The left aileron of a survey drone fills a cut-out 354 mm long in the wing's trailing edge and swings 20° up and down. Its hinge line lies 6 mm above the wing's flat underside, and the fixed wall is 1.3 mm ahead of it. The wing is 21 mm thick there at the inner end and 10 at the outer, and runs out to a trailing edge 3 to 4 mm thick, 73 and 37 mm behind the hinge line. Measured from 1 mm outboard of the cut-out's inner end, three hinges with 3 mm round legs, 14 mm long, stand at 30, 160 and 295 mm. A control horn is clamped on at 106 mm by three 4.6 mm posts, 12 to 22 mm behind the hinge line, against a 1.5 mm backplate 6.5 mm above that line. Air loads reach 0.06 N m about the hinges. 500 a year, outdoors.

It has to continue the wing's surface exactly and weigh little, and 0.06 N m is a small load, so it is a solid steam-moulded foam piece. At 350 mm long it leaves 2 mm at each end of the cut-out.

The front is bevelled 17° above and below the hinge line. At 20° of throw the upper corner, 14 mm above the line at the inner end, then moves only about 0.6 mm ahead of it, and the wall is at 1.3. A flat front would run into the wing.

The horn cannot be screwed into foam, so its posts pass right through in three 4.8 mm holes, and the backplate sits in a recess in the top surface. The screws then clamp the foam between two plates. The mould forms both recess and holes, as they lie along its pull. The hinge holes cross it, so they are drilled in a jig afterwards: 3.1 mm wide and 15 mm deep.

The model, in CadQuery:

```python
"""Left aileron."""

import math
import cadquery as cq

DRAFT = 1  # degrees, on moulded walls
WING_Z = 98
CREST_X = -100
WING = [(100, -9, -310, 40), (584, -12, -310, 36), (588, -20, -310, 36), (660, -20, -308, 33), (730, -21, -303, 30), (805, -23, -295, 27),
        (880, -29, -285, 24), (940, -37, -278, 22), (1000, -50, -273, 20), (1086, -74, -270, 17)]
TRAILING_T = 3
INCIDENCE = 0.035  # rise of the wing's chord line toward the nose
AILERON_AT, AILERON_SWEEP, AILERON_SPAN = (-237, 525, 104), 1.8, 352
END_GAP, AILERON_BEVEL = 2, 17
AILERON_HINGES = (30, 160, 295)
HINGE_D, HINGE_LEG = 3, 14
HORN_Y = 106
HORN_POST = 4.6
HORN_SCREWS = [(-12, -5.5), (-12, 5.5), (-22, 0)]
BACKPLATE_Z = 6.5


def box(x0, x1, y0, y1):
    return [(x0, y0), (x1, y0), (x1, y1), (x0, y1)]


def inset(points, d):
    """The polygon with each side moved inward by d."""
    pairs = list(zip(points, points[1:] + points[:1]))
    hand = math.copysign(1, sum(a[0] * b[1] - b[0] * a[1] for a, b in pairs))
    inward = [cq.Vector(a[1] - b[1], b[0] - a[0], 0).normalized() * hand for a, b in pairs]
    moves = [(m + n) * (d / (1 + m.dot(n))) for m, n in zip(inward[-1:] + inward, inward)]
    return [(u + move.x, v + move.y) for (u, v), move in zip(points, moves)]


def drafted(points, heights, widest, draft=DRAFT, r=2):
    """A prism through the given heights whose walls lean in from the height `widest`; a negative draft leans them out."""
    slope = math.tan(math.radians(draft))
    wires = []
    for h in heights:
        corners = [cq.Vector(x, y, h) for x, y in inset(points, slope * abs(h - widest))]
        wire = cq.Wire.makePolygon(corners, close=True)
        wires.append(wire.fillet2D(r, wire.Vertices()))
    return cq.Workplane(obj=cq.Solid.makeLoft(wires, True))


def blank(points, level, draft=DRAFT, reach=45):
    """A plan that is drawn up and down, with draft, from the parting z = level(x)."""
    slope = math.tan(math.radians(draft))
    wires = [
        cq.Wire.makePolygon([cq.Vector(x, y, level(x) + h) for x, y in inset(points, slope * abs(h))], close=True)
        for h in (-reach, 0, reach)
    ]
    return cq.Workplane(obj=cq.Solid.makeLoft(wires, True))


def back(crest, end, steps=5):
    """Points of an aerofoil's back, from its crest to the trailing edge."""
    return [(crest[0] + (end[0] - crest[0]) * k / steps, crest[1] + (end[1] - crest[1]) * (k / steps) ** 1.75) for k in range(steps + 1)]


def chord_z(x):
    return WING_Z + TRAILING_T / 2 + (x - WING[0][2]) * INCIDENCE


def wing_section(y, trailing, thickness):
    """A flat-bottomed aerofoil, from its crest back."""
    points = back((CREST_X, WING_Z + thickness), (trailing, chord_z(trailing) + TRAILING_T / 2))
    return (
        cq.Workplane("XZ", origin=(0, y, 0))
        .spline(points, parameters=list(range(len(points))))
        .lineTo(trailing - 0.1, chord_z(trailing))
        .lineTo(trailing, WING_Z)
        .lineTo(CREST_X, WING_Z)
        .close()
        .val()
    )


def control_nose(bevel, start, end):
    """All that lies behind a hinge line along y, between two bevels."""
    rise = 40
    run = rise * math.tan(math.radians(bevel))
    return (
        cq.Workplane("XZ", origin=(0, start, 0))
        .polyline([(-0.2, 0), (-run, rise), (-120, rise), (-120, -rise), (-run, -rise)])
        .close()
        .extrude(start - end)
    )


def aileron_z(x):
    """The aileron's parting, from the hinge line down to the trailing edge."""
    return 0.06 * x


def backplate_plan(grow=0):
    return inset([(-8.5, -9), (-8.5, 9), (-16, 9), (-25.5, 3.5), (-25.5, -3.5), (-16, -9)], -grow)


def aileron_moulding():
    """The left aileron, in its own frame."""
    frame = cq.Location(cq.Vector(*AILERON_AT), cq.Vector(0, 0, 1), AILERON_SWEEP)
    wing = cq.Solid.makeLoft([wing_section(y, trailing, thickness) for y, _, trailing, thickness in WING], True)
    backplate = drafted(backplate_plan(0.3), (BACKPLATE_Z, 20), BACKPLATE_Z, -3, 2).translate((0, HORN_Y, 0))
    screws = (
        cq.Workplane("XY", origin=(0, HORN_Y, -15))
        .pushPoints(HORN_SCREWS)
        .circle(HORN_POST / 2 + 0.1)
        .extrude(30)
    )
    return (
        cq.Workplane(obj=wing.moved(frame.inverse))
        .intersect(control_nose(AILERON_BEVEL, -10, AILERON_SPAN + 10))
        .intersect(blank(box(-100, 10, END_GAP / 2, AILERON_SPAN - END_GAP / 2), aileron_z))
        .cut(backplate)
        .cut(screws)
    )


hinge_holes = (
    cq.Workplane("YZ", origin=(-(HINGE_LEG + 1), 0, 0))
    .pushPoints([(y, 0) for y in AILERON_HINGES])
    .circle((HINGE_D + 0.1) / 2)
    .extrude(HINGE_LEG + 4)
)

result = aileron_moulding().cut(hinge_holes)
```
